A gripper's opening is limited by an M6 stop screw that meets a rising crosshead. Something has to hold that screw over the jaw slot. Heights are from the seat on the body.
- Seat: two aluminium cheeks, 19.5 mm apart and 39 mm over all, with a shallow groove 12.2 mm wide across them.
- Threads: one M5 in each cheek, 14.2 mm from the centre, for cap screws 16 mm long.
- The crosshead's top comes within 0.2 mm of the seat's level and must not touch.
- The stop screw is 20 mm long, on the centre line, its tip 0.5 mm below the seat's level at full opening. It is set from above and locked by an M6 nut 5.2 mm high.
- Thrust 804 N, with blows up to an estimated 3 kN.
- The jaws, when parallel, stand 29 mm apart above it, and fingers need that space.
- Yearly quantity: 800.

This is a short beam with a thread in the middle. It is milled from 6061-T6 flat bar in two set-ups and anodised clear.

At 12 x 39 mm it fits the groove, which keeps it from twisting when the nut is tightened, and ends flush with the cheeks. The narrow width leaves 8.5 mm to each jaw when they are parallel.

The height is 11.5 mm. A relief 1.5 mm deep over the slot gives the crosshead 1.7 mm, and leaves 10 mm of M6 thread. The nut then ends 16.7 mm up, and the screw still stands 2.8 mm above it.

At the threaded hole the section is 6 mm wide and 10 mm high, or 100 mm³. Between screws 28.4 mm apart, 804 N bends it at 57 MPa, and a 3 kN blow at 213 MPa, against a yield of about 275. The M5 heads are sunk 5 mm, so that they end flush.

CAD program (CadQuery, mm):

```python
"""Bridge."""

import cadquery as cq

M6 = (6, 1, 5, 6.4)
SLOT_W = 19.5
BRIDGE_W, BRIDGE_L, BRIDGE_H, BRIDGE_EDGE = 12, 39, 11.5, 0.6
BRIDGE_RELIEF, BRIDGE_CORNER = 1.5, 0.8
BRIDGE_SCREW_Y, BRIDGE_CBORE_D, BRIDGE_CBORE_H = 14.2, 9, 5
BRIDGE_HOLE = 5.5
BRIDGE_HOLES = [(0, y * BRIDGE_SCREW_Y) for y in (-1, 1)]

relief = cq.Workplane("XY").box(BRIDGE_W, SLOT_W, BRIDGE_RELIEF, centered=(True, True, False))

bridge = (
    cq.Workplane("XY")
    .rect(BRIDGE_W, BRIDGE_L)
    .extrude(BRIDGE_H)
    .edges("|Z")
    .fillet(BRIDGE_CORNER)
    .faces(">Z")
    .edges()
    .chamfer(BRIDGE_EDGE)
    .cut(relief)
    .faces(">Z")
    .workplane(origin=(0, 0, BRIDGE_H))
    .pushPoints(BRIDGE_HOLES)
    .cboreHole(BRIDGE_HOLE, BRIDGE_CBORE_D, BRIDGE_CBORE_H)
    .faces(">Z")
    .workplane(origin=(0, 0, BRIDGE_H))
    .hole(M6[0])
)

# the threaded hole is chamfered at both ends
result = (
    bridge.edges("%CIRCLE")
    .filter(lambda e: abs(e.radius() - M6[0] / 2) < 1e-4)
    .chamfer((M6[3] - M6[0]) / 2)
)
```
